- Keeps the outer ring of a servomotor's front bearing on its shoulder, cold or hot.
- The bearing is 62 mm outside and 16 mm wide, in an aluminium hub that loosens as it warms. The ring's end stands 0.1 mm out of the hub.
- Thrust on the bearing: 35 to 285 N, always toward the shoulder. It comes from 125 N on the shaft, either way, and a 160 N spring at the rear bearing.
- The hub has four M4 threads on a 73 mm circle, at 45° to the vertical.
- A 36 mm shaft collar turns in the middle. The bearing's seal and inner ring must stay free.
- Room: 46 mm from the axis, and 9 mm behind the ring, screw heads included.
- 10,000 a year.

The piece must press on the ring and not on the hub, so the ring has to stand out. The 0.1 mm is too little for that: a bearing of this size in the normal tolerance class may be up to 0.12 mm narrower than 16 mm, and its ring then lies 0.02 mm below the hub's end, unclamped. The hub's designer is therefore asked to turn the hub 0.1 mm shorter, so that the ring stands out 0.2 mm, or 0.08 mm with the narrowest bearing; the plate is flat and lies on the ring at either height. When the four screws pull down, the plate bends slightly and stays sprung against the ring, also when the aluminium has let go of it.

That asks for a stiff, flat plate: 3 mm S355, stamped in one blow and zinc-plated. With M4 heads of 4 mm it takes 7 of the 9 mm.

The 55 mm bore laps the 62 mm ring by 3.5 mm all round and clears the turning collar by 9.5 mm. The outline is a 68 mm square with 8 mm corner radii. The screws sit in its corners, where a round plate would need a larger blank. The 4.5 mm holes keep about 6 mm of steel to the edges.

The model, in build123d:

```python
"""Bearing keeper. Holds the front bearing's outer ring on its shoulder, also when heat eases the seat"""

import math
from build123d import *

KEEPER = 68
KEEPER_R = 8
KEEPER_BORE = 55
KEEPER_T = 3
KEEPER_PCD = 73
KEEPER_HOLE = 4.5


def polar(radius, degrees):
    return radius * math.cos(math.radians(degrees)), radius * math.sin(math.radians(degrees))


def corners(x, y):
    return [(x, y), (-x, y), (-x, -y), (x, -y)]


def outline(rows):
    """A face through corners (x, y) or (x, y, radius)."""
    clockwise = sum(a[0] * b[1] - a[1] * b[0] for a, b in zip(rows, rows[1:] + rows[:1])) < 0
    with BuildSketch() as face:
        with BuildLine():
            Polyline(*[row[:2] for row in (rows[::-1] if clockwise else rows)], close=True)
        make_face()
        for x, y, radius in (row for row in rows if len(row) > 2):
            fillet(face.vertices().sort_by_distance((x, y, 0))[0], radius)
    return face.sketch


KEEPER_SCREWS = corners(*polar(KEEPER_PCD / 2, 45))
KEEPER_OUTLINE = [(x, y, KEEPER_R) for x, y in corners(KEEPER / 2, KEEPER / 2)]

with BuildPart() as keeper:
    with BuildSketch():
        add(outline(KEEPER_OUTLINE))
        Circle(KEEPER_BORE / 2, mode=Mode.SUBTRACT)
        with Locations(*KEEPER_SCREWS):
            Circle(KEEPER_HOLE / 2, mode=Mode.SUBTRACT)
    extrude(amount=KEEPER_T)

result = keeper.part
```
